Line crews pull a rubber cable connector off its bushing with a hook on an insulated pole. This part is what the hook catches.

Measure from the inner face of a steel plate buried in the connector's back:
- The plate is 2 mm thick, 32 mm between its two flats and 46 mm long. It is slid in sideways and must carry this part's load into the rubber.
- The rubber's outer surface is 6.2 mm out from the datum.
- Behind the datum the rubber is 4 mm thick, thinning to 1 mm in a dish 18 mm across at the plate's middle. Beyond it lies high-voltage insulation, which no metal may enter.
- The hook is up to 14 mm thick.
- Nothing may stand further out than 42 mm.

Loads: 890 N in regular use without yielding; 2,224 N once, with only a small set; 14 N m of twist about the pull.

It lives outdoors and under water. 100,000 are needed a year.

A strap bent in one piece from toe to toe needs no joint but its welds to the plate, which closes the loaded loop. The wire is 10 × 2.5 mm. Taken as a simply supported 16.5 mm beam, the crown sees 890 × 16.5 / 4 / 10.42 = 352 MPa, against 515 for quarter-hard 301. Wire 2 mm thick would reach 551.

At 2,224 N the skin yields, but collapse needs plastic hinges at mid-crown, in both heel bends and in both feet at the plate's edges, at about 3.5 kN while the welds hold.

The legs splay by 35 degrees to clear the plate's flats, and the feet turn inward behind it. The pull then bears on the plate directly, and the welds keep the feet flat on it and stop them sliding together.

All bends have a 3.75 mm inside radius. That stretches the skin by 25%, which is why the temper is no harder. The crown's outer face is 24.75 mm out, which leaves 16 mm for the hook.

The part in OpenSCAD (millimetres):

```openscad
// Pulling eye. A stainless strap for the hotstick. Its feet hook behind the anchor plate, and are welded to it.
// The plate's inner face is at X = -24, and outward is -X.

$fn = 96;

PLATE_X = -26;
PLATE_T = 2;
EYE_T = 2.5;
EYE_W = 10;
EYE_X = -47.5;
EYE_CROWN = 16.5;
EYE_SPLAY = 35;
EYE_R = 5;
FOOT_X = PLATE_X + PLATE_T + EYE_T / 2;
TOE_Y = 9;
HEEL_Y = EYE_CROWN / 2 + (FOOT_X - EYE_X) * tan(EYE_SPLAY);

// The strap's centre line, rounded by EYE_R at its corners, and moved out by side.
module outline(side) {
    offset(r = EYE_R + side)
        offset(delta = -EYE_R)
            polygon([
                [FOOT_X, HEEL_Y],
                [EYE_X, EYE_CROWN / 2],
                [EYE_X, -EYE_CROWN / 2],
                [FOOT_X, -HEEL_Y]
            ]);
}

module eye() {
    linear_extrude(height = EYE_W, center = true)
        difference() {
            outline(EYE_T / 2);
            outline(-EYE_T / 2);
            // The gap between the toes.
            translate([FOOT_X, 0])
                square([2 * EYE_T, 2 * TOE_Y], center = true);
        }
}

eye();
```
